A rubber bellows holds the oil in a belt tensioner's strut. At each end its cuff sits on a round aluminium flange, and something must hold it there for good: 200,000 a year.

Measure from the flange's back, toward the bellows. The flange is 30.8 mm across and 7 mm long, with a groove 29.4 mm across from 2 to 5.5 mm. The cuff runs from 1 to 9.8 mm and is 33.9 mm outside. A bead inside it drops into the groove; cuff and bead together are 2.8 mm thick when free, and seal when squeezed by about a fifth. Behind the flange stands an eye, 25 × 12 mm in section, the only way on for a closed part. A moving arm passes 3.5 mm behind the flange. Pressure inside reaches 0.7 bar. Spray and grit get at it.

An even squeeze all round, with no screw to loosen, suggests a closed ring. It is a shallow cup drawn from 0.6 mm DC01 steel, with its floor pierced out, then painted black.

The hole is 28.4 mm. The eye measures 27.7 mm across its corners, so the ring passes over it, and the floor then catches the 30.8 mm flange by 1.2 mm all round. It takes up only 0.6 mm behind the flange, clear of the arm once the strut is bolted to the engine. Before that the strut is loose, and can swing until the ring meets the arm.

The ring is 35 mm outside and 33.8 mm inside. That leaves 2.2 mm above the groove for 2.8 mm of rubber, a squeeze of 21 %. The ring is 9.5 mm long, so its mouth lies beyond the flange's front edge. The mouth is left open to ride up on the cuff and then crimped in by 0.4 mm, so the ring can't slide back off.

The model, in FreeCAD:

```python
"""Clamp ring. Pushed over the cuff, and its edge crimped in beyond the flange's front edge.

Z = 0 is the outer face of the floor, 0.6 mm behind the flange's back; Z points toward the bellows.
"""

import math

import FreeCAD as App
import Part
from FreeCAD import Vector

RING_D, RING_L, RING_T, RING_R, RING_HOLE, RING_CRIMP = 35, 9.6, 0.6, 2.2, 28.4, 0.4

outer = RING_D / 2
inner = outer - RING_T
end_r, end_z = outer - RING_CRIMP, RING_L - 0.1

# The crimped edge leans in by this angle, through a bend of radius 2
bend_r, bend_z = 2, RING_L - 1.5
lean = math.atan2(RING_CRIMP, end_z - bend_z)
c, s = math.cos(lean), math.sin(lean)
centre_r = outer - bend_r
centre_z = bend_z - bend_r * math.tan(lean / 2)
bend_in = bend_r - RING_T


def line(r1, z1, r2, z2):
    return Part.LineSegment(Vector(r1, 0, z1), Vector(r2, 0, z2)).toShape()


def arc(r, z, radius, start, end):
    """Arc in the XZ plane about (r, z), between two angles in radians from X toward Z."""
    points = [
        Vector(r + radius * math.cos(a), 0, z + radius * math.sin(a))
        for a in (start, (start + end) / 2, end)
    ]
    return Part.Arc(*points).toShape()


profile = Part.Wire([
    # outer face, from the hole to the crimped edge
    line(RING_HOLE / 2, 0, outer - RING_R, 0),
    arc(outer - RING_R, RING_R, RING_R, -math.pi / 2, 0),
    line(outer, RING_R, outer, centre_z),
    arc(centre_r, centre_z, bend_r, 0, lean),
    line(centre_r + bend_r * c, centre_z + bend_r * s, end_r, end_z),
    # inner face, back to the hole
    line(end_r, end_z, end_r - RING_T * c, end_z - RING_T * s),
    line(end_r - RING_T * c, end_z - RING_T * s, centre_r + bend_in * c, centre_z + bend_in * s),
    arc(centre_r, centre_z, bend_in, lean, 0),
    line(inner, centre_z, inner, RING_R),
    arc(outer - RING_R, RING_R, RING_R - RING_T, 0, -math.pi / 2),
    line(outer - RING_R, RING_T, RING_HOLE / 2, RING_T),
    line(RING_HOLE / 2, RING_T, RING_HOLE / 2, 0),
])

result = Part.Face(profile).revolve(Vector(0, 0, 0), Vector(0, 0, 1), 360)
Part.show(result)
```
